- Funnel that leads air from a square filter tray to a round fan and carries the fan, up to 3 kg, centred some 50 mm behind it.
- Datum: the tray's rear face, z rearward, y up.
- Tray: port 260 square, corners R55. Four bosses on 250 square, 8.8 across, 11.5 high, for 4.2 x 13 tapping screws driven from the rear.
- Foam gasket, 4 wide and 3 high, on a 276 square with pads of 10 x 20 at x ±138, y 122 and -114.2, over the tray's windows of 4 x 14; to be squeezed by a third.
- Fan: inlet face at z 28, bore 252.8. Four metal ears, holes 5.5 on 100 x 266, for M5 screws.
- It passes a 292 square cut-out.
- UL 94 V-0, continuous running, 20,000 a year.

The shape change from square to round suits a moulding. PC-ABS V0 in a straight pull needs no slides.

The plate is 290 square and 2.3 thick. The funnel's wall, lofted from the port to the fan's inlet, is 2.3 at the middles of its sides and 3 in its corners. A spigot of 252 diameter and 4 length centres the fan with 0.4 of radial play.

M5 screws cut straight into plastic would loosen under a running fan. Four posts therefore hold brass inserts, whose 1.3 heads lie level with the funnel's rim at z 28. Each ear is clamped on brass and the plastic is not squeezed.

Cups fit over the tray's bosses with 0.4 of room, which brings the screw heads close to the threads. The gasket's groove is 2 deep, a squeeze of one third, with a ridge behind it that leaves 1.8 of wall there.

The model, in FreeCAD:

```python
"""Carrier. The funnel from the tray to the fan"""

import math
import FreeCAD as App
import Part
from FreeCAD import Vector

WALL = 2.3
DRAFT = 1
SLOPE = math.tan(math.radians(DRAFT))
LUG_W = 12
CATCH_Y = 122
STAY_TOP = -121
LUGS = [CATCH_Y, STAY_TOP + LUG_W / 2 + 0.8]
WINDOW_W, WINDOW_L = 4, LUG_W + 2
PORT, PORT_R = 260, 55
BOSS_PITCH = 250
BOSS_D = 8.8
BOSS_H = 11.5
CARRIER, FUNNEL_H, FUNNEL_WALL, SPIGOT_H = 290, 28, 2, 4
GASKET = 276
GASKET_R = 5
GASKET_W = 4
GASKET_LAND = 3
GROOVE = 2
GROOVE_PLAY = 0.5
POST_GRID, POST_D, POST_BORE_L = (100, 266), 13, 23.2
INSERT_D = 6.4
INSERT_L = 9.5
INSERT_HEAD_T = 1.3
POST_H = FUNNEL_H - INSERT_HEAD_T
DUCT_R = 128.9
INLET_R = 126.4
SPIGOT_R = INLET_R - 0.4


def rounded_box(width, length, height, radius, x=0, y=0):
    """A box on z = 0, centred on x, y, with rounded upright edges."""
    box = Part.makeBox(width, length, height, Vector(x - width / 2, y - length / 2, 0))
    return box.makeFillet(radius, [e for e in box.Edges if e.BoundBox.ZLength > height / 2])


def grid(shape, dx, dy):
    """Four copies of a shape, at the corners of a rectangle."""
    return [shape.translated(Vector(x, y, 0)) for x in (-dx / 2, dx / 2) for y in (-dy / 2, dy / 2)]


def gasket_track(grow, height, dome):
    """A ring round the port with a pad over each of the tray's windows, grown all round."""
    land = GASKET_LAND + grow
    outer, inner = [rounded_box(GASKET + width, GASKET + width, height, GASKET_R + width / 2)
                    for width in (GASKET_W + 2 * grow, -GASKET_W - 2 * grow)]
    pads = [rounded_box(WINDOW_W + 2 * land, WINDOW_L + 2 * land, height, GROOVE + grow / 4, side * GASKET / 2, y)
            for y in LUGS for side in (1, -1)]
    track = outer.cut(inner).multiFuse(pads).removeSplitter()
    return track.makeFillet(dome, [e for e in track.Edges if e.CenterOfMass.z > height - 0.01])


def gasket_groove():
    return gasket_track(GROOVE_PLAY, GROOVE, GROOVE_PLAY - 0.1)


def funnel(grow, z0, radius, z1):
    """From the tray's port, grown all round, to a circle."""
    flat, corner, sweep = PORT / 2 - PORT_R, PORT_R + grow, 28
    up = Vector(0, 0, 1)
    side = [Part.makeLine(Vector(flat + corner, -flat, z0), Vector(flat + corner, flat, z0)),
            Part.makeCircle(corner, Vector(flat, flat, z0), up, 0, 90)]
    arcs = [Part.makeCircle(radius, Vector(0, 0, z1), up, a, b) for a, b in ((-sweep, sweep), (sweep, 90 - sweep))]
    wires = [Part.Wire([e.rotated(Vector(0, 0, 0), up, 90 * n) for n in range(4) for e in quarter])
             for quarter in (side, arcs)]
    return Part.makeLoft(wires, True, True)


def funnel_room():
    return funnel(0, 0, DUCT_R - FUNNEL_WALL, FUNNEL_H - WALL)


plate = rounded_box(CARRIER, CARRIER, WALL, 3)
ridge = gasket_track(GROOVE - 0.2, WALL + GROOVE - 0.5, 1.2)  # a ridge behind the gasket's groove
# spigot in the duct
spigot = Part.makeCone(SPIGOT_R, SPIGOT_R - 0.2, SPIGOT_H, Vector(0, 0, FUNNEL_H))
# posts; the heads of their inserts lie level with the funnel's rim
post = Part.makeCone(POST_D / 2 + POST_H * SLOPE, POST_D / 2, POST_H)
seat = Part.makeCylinder(INSERT_D / 2, INSERT_L, Vector(0, 0, POST_H - INSERT_L))
bore = Part.makeCone(INSERT_D / 2 - 0.5, INSERT_D / 2 - 0.1, POST_BORE_L, Vector(0, 0, POST_H - POST_BORE_L))

carrier = plate.multiFuse([ridge, funnel(FUNNEL_WALL, WALL, DUCT_R, FUNNEL_H), spigot] + grid(post, *POST_GRID))
carrier = carrier.removeSplitter()
for tool in grid(seat, *POST_GRID) + grid(bore, *POST_GRID):
    carrier = carrier.cut(tool)
carrier = carrier.cut(funnel_room())
carrier = carrier.cut(Part.makeCone(SPIGOT_R - FUNNEL_WALL, SPIGOT_R - FUNNEL_WALL + 0.2, WALL + SPIGOT_H,
                                    Vector(0, 0, FUNNEL_H - WALL)))

# cups over the tray's bosses
r = BOSS_D / 2 + 0.4
cup = Part.makeCone(r + FUNNEL_WALL, r + FUNNEL_WALL - (BOSS_H + WALL) * SLOPE, BOSS_H + WALL)
cup_room = Part.makeCone(r, r - BOSS_H * SLOPE, BOSS_H)
hole = Part.makeCylinder(2.4, FUNNEL_H)
carrier = carrier.multiFuse(grid(cup, BOSS_PITCH, BOSS_PITCH)).removeSplitter()
for tool in grid(cup_room, BOSS_PITCH, BOSS_PITCH) + grid(hole, BOSS_PITCH, BOSS_PITCH):
    carrier = carrier.cut(tool)
carrier = carrier.cut(gasket_groove())

result = carrier.removeSplitter()
Part.show(result)
```
